An open-ended drive belt meets itself inside a moving carriage, and this part must hold both ends. The belt is HTD 5M: 5 mm pitch, 20 mm wide, teeth facing down. Each end may pull with 420 N, in opposite directions.

The part lies in a channel 20.4 mm wide and 76 mm long with a flat floor. The belt's surface between its teeth must lie 5 mm above that floor, to run level with the pulleys. Two M3 threads in the floor sit at mid-length, 5 mm either side of the centreline. A bar above presses on the belt's back over 33 mm each side of the middle. Fitters change belts on site without removing this part. We need 1,200 a year.

Teeth should carry the pull, not friction alone. Six grooves at each end share 420 N at 70 N a tooth. Two rows of six at 5 mm pitch need 60 mm, and a 10 mm gap between the belt ends leaves the screws reachable, so the plate is 70 mm long.

It is milled from 6061-T6, 20 mm wide and 5 mm thick, to bring the belt to its height. Each groove is 3.0 mm wide with a round bottom, 2.2 mm deep, and opens to 3.6 mm at the top so the teeth drop in. That leaves 2.8 mm of metal below.

The two M3 screws are countersunk to keep their heads below the belt. The pulls of the two ends partly cancel in the plate, so the screws and the friction under them see only the difference. Small chamfers underneath clear the channel's corners.

CAD program (CadQuery, mm):

```python
"""Toothed plate."""

import cadquery as cq

CLEAR = {3: 3.4, 4: 4.5, 5: 5.5}
SINK_D = 6.8
DIE_R = 0.4
BELT_PITCH = 5.0
BELT_W = 20.0
GROOVE_DEPTH = 2.2
GRIP_L, GRIP_T, GRIP_TEETH, GRIP_GROOVE, GRIP_MOUTH, GRIP_SCREWS = 70.0, 5.0, 6, 3.0, 3.6, 10.0  # toothed plate

GRIP_HOLES = [(0, -GRIP_SCREWS / 2), (0, GRIP_SCREWS / 2)]
GRIP_GROOVES = [side * (GRIP_L / 2 - BELT_PITCH * (k + 0.5)) for side in (-1, 1) for k in range(GRIP_TEETH)]

groove_points = [(x, GRIP_T) for x in GRIP_GROOVES]
grooves = (
    cq.Workplane("XZ")
    .pushPoints(groove_points)
    .slot2D(2 * GROOVE_DEPTH, GRIP_GROOVE, 90)
    .extrude(BELT_W / 2, both=True)
)
mouths = (
    cq.Workplane("XZ")
    .pushPoints(groove_points)
    .polygon(4, GRIP_MOUTH)
    .extrude(BELT_W / 2, both=True)
)

result = (
    cq.Workplane("XY")
    .box(GRIP_L, BELT_W, GRIP_T, centered=(True, True, False))
    .faces("<Z")
    .edges("|X")
    .chamfer(DIE_R)
    .cut(grooves)
    .cut(mouths)
    .copyWorkplane(cq.Workplane("XY", origin=(0, 0, GRIP_T)))
    .pushPoints(GRIP_HOLES)
    .cskHole(CLEAR[3], SINK_D, 90)
)
```
